This frame stands inside the right flank of a drone's fuselage, above the payload bay. It ties wing, nose and payload together. 60 a year.

Datum: rear face of the front bulkhead, centre plane, deck plane. Sizes in mm.
- The rear bulkhead is 444 aft. The roof skin above is curved, and the frame is fixed to it for good.
- Wing tubes cross it: 25.9 diameter at 170 aft, 35 up; 13.8 at 305 aft, 29 up. Wing lift on this side: 475 N.
- A 20 mm nose tube runs 94 from the centre. It enters 12 up, rises at 9° and ends 148 aft. It brings 50 N m.
- Deck: five M3 screws from below, 71 from the centre, at 25, 123.5, 222, 320.5 and 419 aft. Its 3 mm foam gasket, 4 wide, lies 76 to 80 from the centre and needs squeezing by a third.
- The 12 kg payload module, its centre of gravity about 200 aft, has two 13 mm bosses, 54 and 393 aft, 14 below the deck plane, inner faces 103 from the centre. They hook in here first and carry the module while its far side swings up; M4 screws follow. Landing: 4 g.
- The bay's sponge seal, 6 wide and 6.2 high, is glued under the frame's outer edge, 2.5 to 8.5 in from the fuselage's outside. The module squeezes it to 4.5.
- The wing's eight leads cross the frame 199 to 260 aft, 25 to 34 up.

Tubes, deck, module and a curved roof meet in one piece, and 60 a year don't pay for a mould, so it is sintered in PA12.

- A 2.5 mm upright web carries the wing tubes in bosses 12 long. Bores are 0.3 over the tubes, and adhesive fills the play. Windows lighten the rest of the web, and the middle one, 195 to 283 aft, lets the wing's leads through.
- The nose tube is held at two places, at the front bulkhead and at its end. Their middles are about 130 mm apart, which turns 50 N m into a pair of some 380 N.
- The deck shelf is 3.5 thick along the gasket, so a groove 2 deep leaves 1.5 under it and squeezes the foam from 3 to 2. Five bosses take M3 inserts.
- Two lugs, 10 thick and 20 wide, hang down to the module's bosses. This side takes half of the module's load, and the front lug, nearer the centre of gravity, takes more of it. At 4 g that is 12 x 9.81 x 4 / 2 x (393 - 200) / (393 - 54) = 134 N; the rear lug carries 101 N.
- A rounded cradle 2.5 deep stands out from each lug. Its radius of 6.9 lets the 13 mm boss drop in and tip while the module swings.

The part in CadQuery (millimetres):

```python
"""Right side frame, with a cradle on each lug.

x points left from the centre plane, so this part lies at negative x; y points aft from the nose tip, z up.
The front bulkhead's rear face is at y = 495, the deck plane at z = 397.
"""

import math
import cadquery as cq

HULL_WALL = 1.5
PLY = 3
GLUE = 0.2  # bond line under a skin
SLIP = 0.1  # gap under a module boss in its cradle
FIT = 0.3  # a tube, pin or connector in a sintered or laser-cut seat
LEAD_IN = 0.5
HULL = [(0, 0, 308, 308, 308, 2, 2), (14, 27, 285, 332, 308, 2, 2.1), (45, 47, 271, 355, 309, 2.05, 2.25),
        (95, 67, 257, 382, 314, 2.1, 2.4), (160, 86, 245, 410, 323, 2.2, 2.55), (250, 104, 235, 437, 339, 2.25, 2.75),
        (350, 116, 230, 458, 358, 2.3, 2.9), (460, 124, 229, 473, 375, 2.3, 3), (580, 127, 231, 482, 384, 2.3, 3.1),
        (720, 126, 235, 482, 386, 2.3, 3.1), (880, 120, 242, 471, 383, 2.3, 3), (1040, 109, 250, 455, 372, 2.3, 2.8),
        (1250, 90, 261, 432, 355, 2.3, 2.6), (1455, 70, 272, 408, 343, 2.3, 2.5), (1620, 53, 283, 386, 335, 2.2, 2.3),
        (1782, 37, 293, 367, 330, 2, 2)]
HULL_DRAFT = math.tan(math.radians(1.2))  # away from the centre plane
BAY_FRONT = 497
BAY_REAR = 937
BAY_TOP = 395
BAY_LAND = 2
FRONT_WALL_Y = BAY_FRONT - BAY_LAND - PLY
REAR_WALL_Y = BAY_REAR + BAY_LAND
BAY_SCREWS = [(549, 383), (888, 383)]
BAY_BOSS = 13
LUG_X = 103
LUG = (10, 20, 9)
CRADLE = 2.5
BOSS_PLAY = 0.4
SIDE_X = 80
SHELF_X = 66
DECK_Z = BAY_TOP + BAY_LAND
DECK_MID = (BAY_FRONT + BAY_REAR) / 2
DECK_SCREWS = [(71, DECK_MID + 98.5 * k) for k in range(-2, 3)]
DECK_SEAL, DECK_SEAL_W, SHELF_T, DECK_BOSS = (80, 210.5), 4, 3.5, (8, 7)  # half width and half length of the gasket
LONGERON_D, LONGERON_L, LONGERON_FOOT, LONGERON_RISE = 20, 312, (94, 335, 383.5), 9
SILL_DROP = 2
MAIN_SPAR = (665, 432)
REAR_SPAR = (800, 426)
MAIN_JOINER_D = 25.9
REAR_JOINER_D = 13.8


def block(x0, x1, y0, y1, z0, z1):
    return cq.Workplane("XY").box(x1 - x0, y1 - y0, z1 - z0, centered=False).translate((x0, y0, z0))


def spanwise(d, at, x0, x1):
    return cq.Workplane("YZ", origin=(x0, *at)).circle(d / 2).extrude(x1 - x0)


def bore(d, a, b):
    """A hole from a to b, with a lead-in at a."""
    a, b = cq.Vector(a), cq.Vector(b)
    way = (b - a).normalized()
    hole = cq.Solid.makeCylinder(d / 2, (b - a).Length, a, way)
    mouth = cq.Solid.makeCone(d / 2 + 2 * LEAD_IN, d / 2 - LEAD_IN, 3 * LEAD_IN, a - way * LEAD_IN, way)
    return cq.Workplane(obj=hole).union(cq.Workplane(obj=mouth))


def row_at(rows, y):
    """The row at y, on smooth curves that leave the nose as a parabola."""
    knots = [math.sqrt(r[0] - rows[0][0]) for r in rows]
    s = math.sqrt(max(y - rows[0][0], 0))
    k = min(sum(knot <= s for knot in knots), len(rows) - 1)

    def slope(i, c):
        a, b = max(i - 1, 0), min(i + 1, len(rows) - 1)
        if i in (a, b):
            return (rows[b][c] - rows[a][c]) / (knots[b] - knots[a])
        p, q = knots[i] - knots[a], knots[b] - knots[i]
        return ((rows[i][c] - rows[a][c]) * q / p + (rows[b][c] - rows[i][c]) * p / q) / (p + q)

    h = knots[k] - knots[k - 1]
    t = (s - knots[k - 1]) / h
    return [(1 + 2 * t) * (1 - t) ** 2 * rows[k - 1][c] + t * (1 - t) ** 2 * h * slope(k - 1, c)
            + t * t * (3 - 2 * t) * rows[k][c] + t * t * (t - 1) * h * slope(k, c) for c in range(1, 7)]


def body_point(y, angle, wall=0):
    """On the left side, wall inside the surface; the angle runs from -90 at the belly to 90 on the back."""
    now, on = row_at(HULL, y), row_at(HULL, y + 0.01)
    half, belly, back = (now[c] + way * wall * math.hypot(1, (on[c] - now[c]) / 0.01) for c, way in enumerate((-1, 1, -1)))
    mid, n = now[3], now[4] if angle > 0 else now[5]
    cos, sin = abs(math.cos(math.radians(angle))), math.sin(math.radians(angle))
    r = (cos ** n + abs(sin) ** n) ** (-1 / n)
    x = half * r * cos
    return cq.Vector(x, y, mid + ((back - mid if angle > 0 else mid - belly) * r - HULL_DRAFT * x) * sin)


def body_section(y, wall=0):
    left = [body_point(y, 9 * k, wall) for k in range(-10, 11)]
    right = [cq.Vector(-p.x, p.y, p.z) for p in left]
    return cq.Wire.assembleEdges([cq.Edge.makeSpline(side, parameters=list(range(21))) for side in (left, right)])


def hull(y0, y1, wall=0):
    """The fuselage's body between two stations, wall inside its surface."""
    stations = [y0 + (y1 - y0) * k / 10 for k in range(11)]
    return cq.Workplane(obj=cq.Solid.makeLoft([body_section(y, wall) for y in stations]))


INSIDE = HULL_WALL + GLUE
RISE = math.radians(LONGERON_RISE)
LONGERON_AT = cq.Plane(origin=LONGERON_FOOT, xDir=(1, 0, 0), normal=(0, math.cos(RISE), math.sin(RISE)))


def longeron_run(y):
    """How far along a longeron that station lies."""
    return (y - LONGERON_FOOT[1]) / math.cos(RISE)


# Carries the wing joiners, a longeron, the deck, the bay's seal and the payload module
y0, y1 = FRONT_WALL_Y + PLY + 0.1, REAR_WALL_Y - 0.1
thick, width, drop = LUG
joiners = ((MAIN_SPAR, MAIN_JOINER_D), (REAR_SPAR, REAR_JOINER_D))

frame = block(SIDE_X - 1, SIDE_X + 1.5, y0, y1, DECK_Z, 480)
for a, b, top in ((524, 562, 432), (576, 616, 442), (690, 778, 446), (822, 868, 440), (880, 924, 432)):
    frame = frame.cut(block(SIDE_X - 1, SIDE_X + 1.5, a, b, 408, top).edges("|X").fillet(8))

frame = (
    frame
    .union(block(SHELF_X, 130, y0, y1, DECK_Z, DECK_Z + 2))
    .union(block(SHELF_X, SIDE_X + 2.5, y0, y1, DECK_Z, DECK_Z + SHELF_T))
    .union(block(112, 130, BAY_FRONT + 4, BAY_REAR - 4, DECK_Z, DECK_Z + 6))
    .union(block(SIDE_X, 114, y0, y0 + 18, DECK_Z, DECK_Z + 6))
)
for y, z in BAY_SCREWS:
    frame = frame.union(block(SIDE_X, 130, y - width / 2, y + width / 2, DECK_Z, DECK_Z + 6))
    frame = frame.union(block(LUG_X - thick, LUG_X, y - width / 2, y + width / 2, z - drop, DECK_Z + 1))
for at, d in joiners:
    frame = frame.union(spanwise(d + 5, at, SIDE_X - 5, SIDE_X + 7))
frame = frame.union(
    cq.Workplane("XY", origin=(0, 0, DECK_Z)).pushPoints(DECK_SCREWS).circle(DECK_BOSS[0] / 2).extrude(DECK_BOSS[1])
)
for wall, a, b in ((4.5, longeron_run(y0) - 3, longeron_run(y0) + 18), (3, LONGERON_L - 20, LONGERON_L + 2)):
    socket = cq.Workplane(LONGERON_AT).workplane(offset=a)
    reach = LONGERON_FOOT[0] - SIDE_X
    frame = frame.union(socket.circle(LONGERON_D / 2 + wall).extrude(b - a))
    frame = frame.union(socket.center(-reach / 2, 0).rect(reach, 12 + 2 * wall).extrude(b - a))

frame = frame.intersect(hull(y0, y1, INSIDE))

for at, d in joiners:
    frame = frame.cut(bore(d + FIT, (SIDE_X + 7, *at), (0, *at)))
mouth = LONGERON_AT.toWorldCoords((0, 0, longeron_run(y0)))
end = LONGERON_AT.toWorldCoords((0, 0, LONGERON_L))
frame = frame.cut(bore(LONGERON_D + FIT, mouth, end))
frame = frame.cut(cq.Workplane(LONGERON_AT).circle((LONGERON_D + FIT) / 2).extrude(LONGERON_L))
for at in BAY_SCREWS:
    frame = frame.cut(spanwise(5, at, LUG_X - thick - 1, LUG_X + 1))

# The gasket's groove and blind holes for inserts
x, y = DECK_SEAL[0] + 0.5, DECK_SEAL[1] + 0.5
groove_w = DECK_SEAL_W + 1
groove = (
    block(-x, x, DECK_MID - y, DECK_MID + y, DECK_Z - 1, DECK_Z + SILL_DROP)
    .edges("|Z").fillet(6.5)
    .cut(
        block(groove_w - x, x - groove_w, DECK_MID - y + groove_w, DECK_MID + y - groove_w, DECK_Z - 1, DECK_Z + SILL_DROP)
        .edges("|Z").fillet(1.5)
    )
)
inserts = cq.Workplane("XY", origin=(0, 0, DECK_Z - 1)).pushPoints(DECK_SCREWS).circle(2).extrude(DECK_BOSS[1] - 0.5)
frame = frame.cut(groove).cut(inserts)

# Cradles
for y, z in BAY_SCREWS:
    cradle = (
        block(LUG_X, LUG_X + CRADLE, y - width / 2, y + width / 2, z - drop, z - 2)
        .edges("|X").fillet(0.5)
        .cut(spanwise(BAY_BOSS + 2 * BOSS_PLAY, (y, z + BOSS_PLAY - SLIP), LUG_X, LUG_X + CRADLE))
    )
    frame = frame.union(cradle)

result = frame.mirror("YZ")
```
